On a vacuum picking tool, a suction cup must give way by 25 mm when it meets an item. This part carries the cup, slides in a sleeve and leads the vacuum.

Distances are from the sleeve's mouth, with the cup fully out.
- Guide: a PTFE-lined bush, Ø16 mm bore, from the mouth to 25 mm inside.
- Inner end: a piston, 14 mm long with a through thread M12x1, sits directly behind the bush and stops the outward travel.
- Outer end: a valve with a male M10x1 thread, 8 mm long, seats 140 mm outside. Its body is Ø16 mm.
- Air passage: 6 mm.
- Load: 20 N sideways at the cup's lip, 192 mm outside the mouth.
- Dusty goods, some wet cleaning; low moving mass wanted.
- 3,000 a year.

It is a thick aluminium tube, light enough to follow the item and stiff enough to stay straight. The outside is 15.95 mm, which leaves 0.05 mm of play in the bush, and the bore is the 6 mm that the air needs. At the sleeve's mouth the side load gives 20 × 192 = 3,840 N mm on a section modulus of 390 mm³, or about 10 MPa.

The body is 165 mm long: 25 mm in the bush and 140 mm outside. Its inner shoulder meets the piston, which screws onto a 12 mm stub. A relief 2 mm wide behind the thread lets the piston seat squarely. The outer end has an M10x1 thread 14 mm deep for the valve, with 3 mm of wall round it.

All of it is round, so it is turned from bar. The outside is then ground for the sliding fit. Left bare, it is too soft for the bush: dust scores the aluminium, which then wears the lining away. So the outside is given 30 µm of hard anodising, with the threads masked: ground to 15.92 mm, it grows by half the layer on each side to 15.95 mm, and is then polished.

The part in CadQuery (millimetres):

```python
"""Lance. z runs outward to the cup from the inner shoulder, which lies 25 mm inside the sleeve's mouth when the cup is fully out."""

from math import radians, tan
import cadquery as cq

LEAD = 0.5  # lead-in chamfers
FINE_PITCH = 1
LANCE_BORE = 6
STUB_L = 12
RELIEF = (2, 0.75)
LANCE_THREAD = 12
CUP_THREAD = 10
LANCE_D = 16
LANCE_OUT = 140
LANCE_PLAY = 0.05  # in the bush, with the outside hard anodised; before that it is ground 0.03 smaller
GUIDE_L = 25
LANCE_L = LANCE_OUT + GUIDE_L
DRILL_POINT = 140


def tapped_hole(d, depth, pitch):
    """A threaded hole down from z = 0, with its pilot hole and drill point."""
    pilot_r = (d - pitch) / 2
    pilot_depth = depth + 2 * pitch
    return (
        cq.Workplane("XZ")
        .polyline([
            (0, 0),
            (d / 2, 0),
            (d / 2, -depth),
            (pilot_r, -depth),
            (pilot_r, -pilot_depth),
            (0, -pilot_depth - pilot_r / tan(radians(DRILL_POINT / 2))),
        ])
        .close()
        .revolve(360, (0, 0, 0), (0, 1, 0))
    )


# A thick tube from its shoulder at z = 0 upward, with a threaded stub below the shoulder
lance = (
    cq.Workplane("XY")
    .circle((LANCE_D - LANCE_PLAY) / 2)
    .extrude(LANCE_L)
    .faces(">Z").edges().chamfer(LEAD)
    .faces("<Z").workplane()
    .circle(LANCE_THREAD / 2)
    .extrude(STUB_L)
    .faces("<Z").edges().chamfer(0.8)
    .faces("<Z").workplane()
    .hole(LANCE_BORE)
)

thread_relief = (
    cq.Workplane("XY")
    .circle((LANCE_THREAD + 1) / 2)
    .circle(LANCE_THREAD / 2 - RELIEF[1])
    .extrude(-RELIEF[0])
)
lance_end_thread = tapped_hole(CUP_THREAD, STUB_L + 2, FINE_PITCH).translate((0, 0, LANCE_L))

result = lance.cut(thread_relief).cut(lance_end_thread)
```
